A standard hobby servo hangs under a gripper's plate and drives a pair of gears. We need the four pieces that set its distance and place, 40 a year.

Take the plate's underside as datum. The upper faces of the servo's ears must lie 9.5 mm below it. The ears are 2.5 mm thick plastic with 4.4 mm holes; an M3 screw runs from the plate down through each hole to a washer and nut under the ear. The plate's holes fit the screws closely.

The servo mustn't wander in its oversize ear holes, as the gears have little backlash. Its case rises beside each screw, 4.5 mm from the screw's centre. At stall, 1 N m, each ear hole sees about 10 N sideways. The gripper gets wet at times.

A plain tube would set the height but let the servo shift: an M3 screw in a 4.4 mm hole has 1.4 mm of play. So I give the tube a spigot that fills the ear's hole. At 4.3 mm it leaves 0.1 mm.

The spigot is 2 mm long, shorter than the 2.5 mm ear, so the nut clamps the ear and doesn't bottom on the spigot. The bore is 3.1 mm, close on the screw, which carries the location on up to the plate. That leaves 0.6 mm of wall in the spigot, enough for 10 N sideways.

The body is 6 mm in diameter and 9.5 mm long, and clears the servo's case by 1.5 mm. Acetal turns easily to these fits and ignores water. The shoulder on the ear is only 13 mm², so the nut is tightened gently. A 0.3 mm chamfer leads the spigot in.

The part in CadQuery (millimetres):

```python
"""Gripper spacer, drawn upside down: the plate's underside is z = 0, and z runs down to the servo's ear."""

import cadquery as cq

SNUG_M3 = 3.1  # where a screw locates its piece
EAR_HOLE = 4.4
GRIP_SPACER, SPACER_D, SPIGOT_D, SPIGOT_L = 9.5, 6, EAR_HOLE - 0.1, 2  # the spigots locate the servo, and with it the gears' mesh
PIN_EDGE = 0.3


spacer = (
    cq.Workplane("XY")
    .circle(SPACER_D / 2)
    .extrude(GRIP_SPACER)
    .faces(">Z")
    .workplane()
    .circle(SPIGOT_D / 2)
    .extrude(SPIGOT_L)
    .faces(">Z")
    .edges()
    .chamfer(PIN_EDGE)
    .faces(">Z")
    .workplane()
    .hole(SNUG_M3)
)

result = spacer
```
